A robot finger is printed in nylon and turned by a 4 mm square steel shaft, whose edges have 0.3 mm chamfers. The bare shaft would chew out the nylon, so we need a small part between the two. It sits on the shaft's end, let into the outside of the finger's cheek, and is glued to both.

Measured from the shaft's axis, the cheek is 2.75 mm thick and has nylon to a radius of 8.8 mm all round. In one direction it runs on to 15.5 mm, about 13 mm wide there.

The servo peaks at 1.2 N m. Most joints share this between two of these parts, but at the thumb's root one takes it all. It must not stand out of the cheek, and it shows, so it will be white. Robots work indoors. Quantity: 1,320 a year.

The part has to turn a short, hard grip on the shaft into a long, gentle one on the nylon. A 1.2 mm plate of stainless 304 does this, laser-cut and then painted on its outer face only: paint in the hole would use up the shaft's play, and the glue needs bare steel. It leaves 1.55 mm of the cheek behind it.

The plate is 8 mm wide and 18 mm long: 4 mm to one side of the shaft's axis, and 14 mm the way the cheek runs on. The hole is 4.1 mm square, for a 4 mm shaft.

With 1.2 N m on one plate, the pressure near the hole's corners, where the shaft's chamfers begin, is about 260 MPa. 304 yields at about 210 MPa, so the edges bed in a little, and the pressure evens out at about 173 MPa. Steel can take that; nylon cannot. Along the plate's 14 mm straight sides the same torque presses on the nylon with about 31 MPa at the ends, and half that where two plates share it.

The corners have a 2 mm radius, so the nylon pocket has no sharp corner to crack from.

The part in OpenSCAD (millimetres):

```openscad
// Knuckle plate. Takes a servo's torque from the square shaft, and spreads it into the nylon over its length.

$fn = 96;
eps = 0.01;

KNUCKLE_SQUARE = 4;             // the square shaft
KNUCKLE_PLATE = [4, 14, 8, 1.2]; // the plate on it: over and under the shaft, wide, thick


module oblong(x0, x1, y0, y1, r) {
    translate([x0 + r, y0 + r])
        offset(r = r)
            square([x1 - x0 - 2 * r, y1 - y0 - 2 * r]);
}

module knuckle_outline() {
    over = KNUCKLE_PLATE[0];
    under = KNUCKLE_PLATE[1];
    wide = KNUCKLE_PLATE[2];
    oblong(-wide / 2, wide / 2, -under, over, 2);
}

module plate() {
    thick = KNUCKLE_PLATE[3];
    play = 0.1;
    difference() {
        linear_extrude(thick)
            knuckle_outline();
        translate([0, 0, -eps])
            linear_extrude(thick + 2 * eps)
                square(KNUCKLE_SQUARE + play, center = true);
    }
}

plate();
```
